Inside a servo motor, three phase leads and a temperature sensor's pair must pass a spinning brake disc without touching it or each other's circuit. Design the guide that carries them.

Zero is the rear face of the winding's circuit board, rearward positive; radii are from the shaft axis and angles from straight up. The board is fixed, and resin will cover it 3 mm deep. The phase leads, AWG 20 with PTFE insulation for 600 V and about 1.5 across, rise from it at radius 34.5, at 17, 25 and 33 degrees. The sensor's pair comes up at radius 34.3, at -15 degrees, from the sensor itself, which is 3.2 across and stands there up to 5.9.

The disc turns at radius 28 from about 6 to 13. The brake's fixed body follows at radius 31, from 13 on. The housing's wall lies at radius 36.7 or more. The leads leave upward through a window that starts at 23.4.

The phases are fed by an inverter on 400 V mains. Air inside reaches 120 C. We build 10,000 motors a year.

The room is a curved slot between the brake at radius 31 and the housing at 36.7. I fill it from 31.5 to 36.2 with a trough-shaped moulding 45 mm wide and 20.9 mm long. It ends 2.5 mm before the window, so the leads can turn up freely.

PPS with 40 per cent glass stands the heat and insulates. The duct needs no fastener, because its foot stands on the board and the resin grips the first 3 mm.

A floor separates the leads from the disc. It is 1.3 mm thick at the end wall and thins to 0.9 mm at the foot. A middle wall of the same thickness makes two troughs, one for the phases and one for the sensor. Both are open outward, where the housing covers them.

A 2 mm end wall has three 1.8 mm holes for the phases and one of 2.5 mm for the sensor's pair, at the angles where they rise, so each lead runs straight. A lead 1.5 across would have no play in a 1.5 mm hole, and the duct has to slip over all three at once; 1.8 mm gives each 0.3 mm. The troughs open toward the foot with 0.6 degrees of draft, so the part draws without a slide.

CAD program (FreeCAD, mm):

```python
"""Lead duct."""

import math
import FreeCAD as App
import Part
from FreeCAD import Vector

STACK_AT, STACK_L = 50.5, 68
STACK_END = STACK_AT + STACK_L
CHEEK_H = 10
BOARD_T = 1.6
SENSOR_R = 34.3
SENSOR_ANGLE = 75
DUCT_PHASE_HOLE = 1.8  # the leads are 1.5 across
PHASE_R = 34.5
PHASE_ANGLES = (107, 115, 123)
DUCT_END, DUCT_BORE, DUCT_D, DUCT_W, DUCT_WALL, DUCT_END_T, DUCT_SENSOR_HOLE = 151, 63, 72.4, 45, 1.3, 2, 2.5
DUCT_INSIDE_R, DUCT_OUTSIDE_R = DUCT_WALL / 2, 1.5  # they differ by the wall at its thin end
BOARD_AT = STACK_END + CHEEK_H


def polar(radius, angle):
    return radius * math.cos(math.radians(angle)), radius * math.sin(math.radians(angle))


def lean(length, draft):
    return length * math.tan(math.radians(draft))


def bar(*corners):
    """A bar along x from the plane x = 0, from corners (y, z)."""
    points = [Vector(0, y, z) for y, z in corners]
    return Part.Face(Part.makePolygon(points + points[:1])).extrude(Vector(DUCT_D, 0, 0))


def cone(low_r, high_r, low, high):
    """A cone about z, with its seam on the -x side, clear of the duct."""
    shape = Part.makeCone(low_r, high_r, high - low, Vector(0, 0, low))
    return shape.rotated(Vector(0, 0, 0), Vector(0, 0, 1), 180)


def hole(x, y, diameter, depth):
    return Part.makeCylinder(diameter / 2, depth, Vector(x, y, -depth))


def make_lead_duct():
    """It stands in the resin and carries the leads over the brake's armature: the phases in one trough, the sensor's pair in the other. Its x points up, and its z rearward from the end wall's rear face, 20.9 behind the board. The angles above count straight up as 90."""
    foot, inner, outer, half = BOARD_AT + BOARD_T - DUCT_END, DUCT_BORE / 2, DUCT_D / 2, DUCT_W / 2
    draft = lean(-foot, 0.6)

    trough = bar((DUCT_WALL / 2, -DUCT_END_T), (DUCT_WALL / 2 - draft, foot), (half - DUCT_WALL + draft, foot), (half - DUCT_WALL, -DUCT_END_T))
    trough = trough.cut(cone(inner + DUCT_WALL - draft, inner + DUCT_WALL, foot, -DUCT_END_T))
    edges = [e for e in trough.Edges if e.CenterOfMass.z > foot + 1 and e.CenterOfMass.x < DUCT_D - 1]
    trough = trough.makeFillet(DUCT_INSIDE_R, edges)

    duct = bar((-half, 0), (draft - half, foot), (half - draft, foot), (half, 0))
    duct = duct.common(cone(outer - draft, outer, foot, 0))
    duct = duct.cut(cone(inner + draft, inner, foot, 0))
    duct = duct.makeFillet(DUCT_OUTSIDE_R, sorted(duct.Edges, key=lambda e: e.CenterOfMass.x)[:2])
    duct = duct.cut(trough)
    duct = duct.cut(trough.mirror(Vector(0, 0, 0), Vector(0, 1, 0)))

    for angle in PHASE_ANGLES:
        duct = duct.cut(hole(*polar(PHASE_R, angle - 90), DUCT_PHASE_HOLE, DUCT_END_T))
    return duct.cut(hole(*polar(SENSOR_R, SENSOR_ANGLE - 90), DUCT_SENSOR_HOLE, DUCT_END_T + DUCT_INSIDE_R))


result = make_lead_duct()
Part.show(result)
```
